A gripper's piston moves 4 mm in an oval bore of 24.6 x 14.6 mm, at up to 6.5 bar from either side; heights are from the bore floor, with the piston at its low end. There it rests on an 8 mm boss 4.5 mm high, from which a 4.94 mm rod with an M3 thread stands up 3 mm, while 1.5 mm air ducts enter the bore at 0.8 mm; at the high end it meets a flat cover at 9.4 mm with a 13.7 mm pocket, whose top at 21.7 mm holds a spring of 13.3 mm outside and 10.3 mm inside diameter that presses with up to 85 N and needs 13.7 mm when the piston is up. Switches in the front wall, at x ±2.5 mm, must sense the position magnetically, and 1,000 pistons are made a year.

The piston must seal, guide the spring and carry magnets in very little height. It is milled from 7075-T6, with outline, seal groove and rod seat cut in one set-up to keep them true to each other, then hard anodised.

At 24.4 x 14.4 mm it has 0.1 mm of play all round. A dish 4 mm deep goes over the boss and saves that height. The seal groove starts 1.8 mm above the bore floor at the low end, 0.25 mm clear of the ducts' upper edge. Its 1.33 mm gland squeezes a 1.5 mm ring by 11%.

The spring stands 3.5 mm above the underside, between two pads that meet the cover. A 9.9 mm hub guides it and takes the countersunk screw. Inside the hub, a groove round the rod holds an O-ring that stops leakage between the two chambers. Two 3 mm magnets fit in the underside, toward the front.

CAD program (CadQuery, mm):

```python
"""Piston; heights from its underside, which at the low end is 0.5 mm above the bore floor. The front is -y.

HOUSING_H, BORE_FLOOR and PISTON_LOW count from the housing's lower face, 10.5 mm below the bore floor."""

import cadquery as cq

EDGE = 0.2  # broken edges and hole mouths
LEAD_IN = 0.3
HOUSING_H = 24
BORE_L, BORE_W, BORE_FLOOR = 24.6, 14.6, 10.5  # 313 mm2, and 294 on the rod side; polished to Ra 0.4
BOSS_H = 4.5
ROD_HOLE_D = 5
ROD_GROOVE_D, ROD_GROOVE_W, ROD_GROOVE_LIP = 6.65, 1.3, 0.8  # for an O-ring 5 x 1, in the boss and in the piston
TONGUE_H = 4.1
STROKE, PISTON_PLAY, PISTON_LOW = 4, 0.2, 11
SEAL_GLAND = 1.33
SEAL_GROOVE_W = 1.7
SEAL_Z = 2.15
PISTON_H = HOUSING_H - TONGUE_H - PISTON_LOW - STROKE  # over the two pads that meet the cover
SPRING_SEAT_L, SPRING_SEAT_Z, HUB_D, HUB_H, HUB_LEAD = 16.4, 3.5, 9.9, 9.8, 0.6
DISH_D, DISH_DEPTH, REGISTER_DEPTH = 8.3, BORE_FLOOR + BOSS_H - PISTON_LOW, 3
HUB_GROOVE_Z = DISH_DEPTH + ROD_GROOVE_LIP + ROD_GROOVE_W / 2
PISTON_HOLE_D = 3.2
PISTON_SINK_D = 6.8
MAGNET_D, MAGNET_H, MAGNET_X, MAGNET_Y = 3, 2.5, 5.4, -3.6  # grade N42SH, for 90 C; like poles the same way, so that their fields add at each slot
MAGNET_SINK, GLUE_GAP = 0.2, 0.1
SIDES = (-1, 1)
MAGNETS = [(i * MAGNET_X, MAGNET_Y) for i in SIDES]

piston = (
    cq.Workplane("XY")
    .slot2D(BORE_L - PISTON_PLAY, BORE_W - PISTON_PLAY)
    .extrude(PISTON_H)
    .faces("<Z")
    .chamfer(LEAD_IN)
)
seal_groove = (
    cq.Workplane("XY", origin=(0, 0, SEAL_Z))
    .slot2D(BORE_L, BORE_W)
    .slot2D(BORE_L - 2 * SEAL_GLAND, BORE_W - 2 * SEAL_GLAND)
    .extrude(SEAL_GROOVE_W / 2, both=True)
)
piston = piston.cut(seal_groove)

# cover side: the spring's seat between two stop pads, the hub that guides the spring, and the screw
seat = cq.Workplane("XY", origin=(0, 0, SPRING_SEAT_Z))
piston = (
    piston.cut(seat.box(SPRING_SEAT_L, BORE_W, PISTON_H, centered=(True, True, False)))
    .union(seat.circle(HUB_D / 2).extrude(HUB_H - SPRING_SEAT_Z))
    .faces(">Z")
    .chamfer(HUB_LEAD)
)
piston = (
    piston.faces(">Z")
    .workplane(origin=(0, 0, HUB_H))
    .cskHole(PISTON_HOLE_D, PISTON_SINK_D, 90)
)

# rod side: dish over the boss, register for the rod with the groove of its seal, and a magnet for each switch, 2.9 mm further out than the switch
rod_side = (
    cq.Workplane("XZ")
    .polyline([
        (0, 0),
        (DISH_D / 2 + EDGE, 0),
        (DISH_D / 2, EDGE),
        (DISH_D / 2, DISH_DEPTH),
        (ROD_HOLE_D / 2 + EDGE, DISH_DEPTH),
        (ROD_HOLE_D / 2, DISH_DEPTH + EDGE),
        (ROD_HOLE_D / 2, DISH_DEPTH + REGISTER_DEPTH),
        (0, DISH_DEPTH + REGISTER_DEPTH),
    ])
    .close()
    .revolve(360, (0, 0), (0, 1))
)
rod_groove = (
    cq.Workplane("XY", origin=(0, 0, HUB_GROOVE_Z))
    .circle(ROD_GROOVE_D / 2)
    .extrude(ROD_GROOVE_W / 2, both=True)
)
magnets = (
    cq.Workplane("XY")
    .pushPoints(MAGNETS)
    .circle((MAGNET_D + GLUE_GAP) / 2)
    .extrude(MAGNET_H + MAGNET_SINK)
)
piston = piston.cut(rod_side).cut(rod_groove).cut(magnets)

result = piston
```
